At the end of each arm of a survey drone sits a pod with motor and speed controller. Design its lower half, up to a seam at z = 0. The origin is the rotor's axis where it crosses the arm's axis.

- Arm: a tube, 38 mm outside and 36 inside, ends 60 mm from the rotor's axis. Wires come through it.
- Motor seat: a plate 54 (along the arm) × 72 × 3 mm, underside at z = 1. Four M3 screws at (±20, ±25) hold it from below. Each clamps a bought metal sleeve, 4.8 mm in diameter and 2.5 long, on a flange of 7 × 2.
- Controller: 56 × 30 mm, hangs from the seat down to z = -13. Wires loop below it to z = -30. It needs cooling air.
- The upper half is bonded on at the seam.

Thrust is 60 N up, torque 2.1 N m. Rain gets in past the motor and must get out. 1,200 a year.

With 1,200 a year and pillars, slots and a joint in one piece, an injection mould pays. PA6-GF30 is stiff and bears the controller's heat.

The shell is a ball of 54.5 mm radius with a 2 mm wall, cut flat at z = -36 to clear the wires. It narrows to a 38 mm neck, flush with the tube, and a half-round lap of 35.6 mm goes 22 mm into it for bonding. At the tube's end the thrust makes 60 N × 60 mm = 3.6 N m, about 2 MPa in the two halves together.

Four pillars rise to the seat, with 1° of draft. They are hollow from below, so each screw and sleeve goes up inside, and the screw clamps metal, not plastic that creeps. Two thin gussets tie the inner pillars toward the neck. Three floor slots, 28 × 4 mm, let air in and water out. Along the seam a tongue, 1 mm wide and 1.5 high, locates the upper half and holds the adhesive.

CAD program (CadQuery, mm):

```python
"""Lower arm shell. x runs out along the arm's axis from the drone's centre, so the rotor's axis, the brief's origin, stands at x = 750."""

import math
import cadquery as cq

ROTOR_R = 750
GLUE = 0.2  # bond line
CORNERS = [(1, 1), (-1, 1), (-1, -1), (1, -1)]
BOND_L = 22
POD_WALL = 2
ARM_THIN_D, ARM_TUBE_WALL = 38, 1
POD_NECK = 690
THIN_LAP_D = ARM_THIN_D - 2 * ARM_TUBE_WALL - 2 * GLUE
POD_R, POD_BLEND, POD_FLOOR = 54.5, 10, -36
POD_HEEL = 14
TONGUE_W, TONGUE_H = 1, 1.5
BOSSES, BOSS_D, BOSS_BORE, BOSS_TOP = [(20 * i, 25 * j) for i, j in CORNERS], 11.4, 7.6, 2.5
GUSSET_T, GUSSET_TOP = 1.4, -0.5  # from the two inner pillars to the neck
LIMITER_D = 4.8
VENT, VENT_PITCH = (28, 4), 10
SEAT_Z = 1


def polar(radius, angle, centre=(0, 0)):
    return (centre[0] + radius * math.cos(math.radians(angle)), centre[1] + radius * math.sin(math.radians(angle)))


def tan(angle):
    return math.tan(math.radians(angle))


POD_ROOT = POD_NECK - BOND_L
POD_MEET = math.degrees(math.asin((ARM_THIN_D / 2 + POD_BLEND) / (POD_R + POD_BLEND)))  # where the neck's blend runs into the ball


def neck_outline(wall, root):
    """Half of the neck's plan, smaller by wall and still open: the lap in the thin tube and the blend, up to the ball."""
    lap, neck = THIN_LAP_D / 2 - wall, ARM_THIN_D / 2 - wall
    blend = polar(POD_R + POD_BLEND, 180 - POD_MEET, (ROTOR_R, 0))
    return (
        cq.Workplane("XY")
        .moveTo(root, 0)
        .lineTo(root, lap)
        .lineTo(POD_NECK + wall, lap)
        .lineTo(POD_NECK + wall, neck)
        .lineTo(blend[0], neck)
        .threePointArc(
            polar(POD_BLEND + wall, -(90 + POD_MEET) / 2, blend),
            polar(POD_R - wall, 180 - POD_MEET, (ROTOR_R, 0)),
        )
    )


def pod_bowl(wall, root=POD_ROOT):
    """The lower half of the pod as a solid, smaller all round by wall."""
    ball, floor, heel = POD_R - wall, POD_FLOOR + wall, POD_HEEL - wall
    neck_end = polar(ball, 180 - POD_MEET, (ROTOR_R, 0))[0]
    neck = neck_outline(wall, root).lineTo(neck_end, 0).close().revolve(180, (0, 0), (-1, 0))

    heel_angle = math.degrees(math.asin((floor + heel) / (ball - heel)))
    heel_centre = polar(ball - heel, heel_angle)
    bowl = (
        cq.Workplane("XZ", origin=(ROTOR_R, 0, 0))
        .moveTo(0, 0)
        .lineTo(ball, 0)
        .threePointArc(polar(ball, heel_angle / 2), polar(ball, heel_angle))
        .threePointArc(polar(heel, (heel_angle - 90) / 2, heel_centre), (heel_centre[0], floor))
        .lineTo(0, floor)
        .close()
        .revolve(360, (0, 0), (0, 1))
    )
    beyond_neck = cq.Workplane("YZ", origin=(neck_end, 0, 0)).rect(4 * POD_R, 4 * POD_R).extrude(3 * POD_R)
    return bowl.intersect(beyond_neck).union(neck)


def pod_slab(wall, height, root=POD_ROOT):
    """The pod's plan, smaller by wall, standing on the seam."""
    ball = POD_R - wall
    return (
        neck_outline(wall, root)
        .threePointArc(polar(ball, (180 - POD_MEET) / 2, (ROTOR_R, 0)), (ROTOR_R + ball, 0))
        .close()
        .extrude(height)
        .mirror("XZ", union=True)
    )


def pod_tongue():
    return pod_slab(POD_WALL - TONGUE_W, TONGUE_H).cut(pod_slab(POD_WALL, TONGUE_H, POD_ROOT - 1))


def at_bosses(solid):
    """The solid, repeated on the pod's floor under each pillar."""
    return (
        cq.Workplane("XY", origin=(ROTOR_R, 0, POD_FLOOR))
        .pushPoints(BOSSES)
        .eachpoint(lambda loc: solid.moved(loc))
    )


def pod_bosses():
    """Four pillars, still solid, from the pod's floor up to the motor seat, and two gussets toward the neck."""
    high, (x, y) = SEAT_Z - POD_FLOOR, BOSSES[0]
    top, foot = GUSSET_T / 2, GUSSET_T / 2 + (GUSSET_TOP - POD_FLOOR) * tan(0.6)
    pillars = at_bosses(cq.Solid.makeCone(BOSS_D / 2 + high * tan(1), BOSS_D / 2, high))
    gussets = (
        cq.Workplane("YZ", origin=(ROTOR_R - x, y, 0))
        .polyline([(-foot, POD_FLOOR), (foot, POD_FLOOR), (top, GUSSET_TOP), (-top, GUSSET_TOP)])
        .close()
        .extrude(x - POD_R)
        .mirror("XZ", union=True)
    )
    room = pod_bowl(POD_WALL / 2).union(pod_slab(POD_WALL / 2, SEAT_Z))
    return gussets.union(pillars).intersect(room)


def pod_openings():
    """The screws' ways up the pillars, and the drain and cooling slots."""
    high = SEAT_Z - BOSS_TOP - POD_FLOOR
    bores = at_bosses(cq.Solid.makeCone(BOSS_BORE / 2 + high * tan(1), BOSS_BORE / 2, high))
    limiters = at_bosses(cq.Solid.makeCylinder(LIMITER_D / 2 + 0.1, high + BOSS_TOP))
    vents = (
        cq.Workplane("XY", origin=(ROTOR_R, 0, POD_FLOOR))
        .rarray(1, VENT_PITCH, 1, 3)
        .slot2D(*VENT)
        .extrude(POD_WALL)
    )
    return vents.union(bores).union(limiters)


result = (
    pod_bowl(0)
    .cut(pod_bowl(POD_WALL, POD_ROOT - 1))
    .union(pod_tongue())
    .union(pod_bosses())
    .cut(pod_openings())
)
```
